Two of these shells, mouth to mouth, form the can of a vacuum pump's oil mist filter, the lower one collecting the oil and the upper one backing a 33 mm spring that holds the element down. From the outer face of the closed end, the joint plane lies at 63.8 mm, where a V-band for 118 mm rims squeezes a 2 mm rubber ring to 1.6; a 28 mm tube passes through the middle of the end, and in the lower shell the element, 72 mm across and 90 mm high, starts at 11 mm, while oil leaves through a hole in the tube centred at 4.5 mm. The can holds oil mist, water and solvent vapour at up to 0.5 bar gauge, must open for a new element, and takes 4,800 shells a year.

One shape serves as top and bottom, so a single spinning mandrel makes all 4,800 a year. Deep-drawing steel of 1.2 mm spins well and welds to the tube; paint keeps the water off it.

The shell is 104 across, which leaves nearly 15 mm round the element for the gas, and 63 high. Seen as the lower half, its floor falls 5 mm from the wall to the middle, first as a shallow cone and then as a step. Oil therefore gathers at the tube, where the drain is. The middle is flat for the weld, and in the upper half for the spring.

At 0.5 bar the wall carries 0.05 × 50.8 / 1.2 = 2.1 MPa. The end is worse: taken as a flat clamped disc it sees 0.75 × 0.05 × 50.8² / 1.2² = 67 MPa, which this steel bears. A 13 mm corner radius suits spinning. The mouth turns out to a flat 118 mm rim for the band and the seal.

CAD program (build123d, mm):

```python
"""Filter shell."""

from build123d import *

KF_NECK = 28
SHELL_D, SHELL_H, SHELL_T, SHELL_R, SHELL_RIM, SHELL_CONE, SHELL_BOSS_D, SHELL_BOSS_H = 104, 63, 1.2, 13, 118, 4, 44, 3


def shell_line():
    """The inside of a filter shell, from its neck to its rim."""
    r, z, boss = SHELL_D / 2 - SHELL_T, SHELL_H - SHELL_T, SHELL_BOSS_D / 2
    with BuildLine() as line:
        FilletPolyline((KF_NECK / 2 + 0.1, SHELL_T), (boss - 2, SHELL_T), (boss + 3, SHELL_T + SHELL_BOSS_H), (r, SHELL_T + SHELL_BOSS_H + SHELL_CONE / 2),
            (r, z + SHELL_T), (SHELL_RIM / 2, z + SHELL_T),
                       radius=[4, 4, SHELL_R, 3.6])
    return line.line


with BuildPart() as part:
    with BuildSketch(Plane.XZ):
        with BuildLine():
            add(shell_line())
            offset(amount=SHELL_T, side=Side.RIGHT)
        make_face()
    revolve(axis=Axis.Z)

result = part.part
```
